Fourteen magnets inside a spinning motor shell need something behind them that holds them against centrifugal force and carries their flux from pole to pole. It hangs from an aluminium cap with a spigot 28.83 mm in diameter and 1 mm long; directly below the spigot come the magnets, 4.1 mm high, with their backs on a 28.74 mm circle and about 1.1 T over faces 4.6 mm wide. The motor leads pass 7 mm below the cap's rim, the shell reaches 35,700 rpm unloaded at 14.8 V, the magnets weigh 2.5 g together, and it runs outdoors; 1,600 are needed a year.

Flux decides the wall. Half of each magnet's flux turns each way: 1.1 T x 2.3 x 4.1 mm² through 1.2 x 5.3 mm² gives 1.6 T, which mild steel carries well. A 0.9 mm wall would need 2.2 T, and the steel would saturate.

The spin asks little of it. At 35,700 rpm the ring's own mass gives about 25 MPa and the magnets 12 MPa, far below the 235 MPa yield of S235.

The bore is 28.8 mm: a 0.03 mm press on the spigot, and 0.03 mm a side for the magnets' adhesive. With the 1.2 mm wall the outside is 31.2 mm. The height of 5.3 mm covers spigot and magnets with 0.2 mm to spare, and stays clear of the leads.

A plain ring like this is turned and parted off from tube, which keeps bore and outside concentric. Blackening gives some protection from rust.

The part in CadQuery (millimetres):

```python
"""Rotor ring."""

import cadquery as cq

BELL_D, RING_Z, RING_TOP = 31.2, 6.5, 11.8
RING_WALL = 1.2  # carries the magnets' flux below the steel's knee
RING_BORE = BELL_D - 2 * RING_WALL

result = (
    cq.Workplane("XY")
    .circle(BELL_D / 2)
    .circle(RING_BORE / 2)
    .extrude(RING_TOP - RING_Z)
)
```
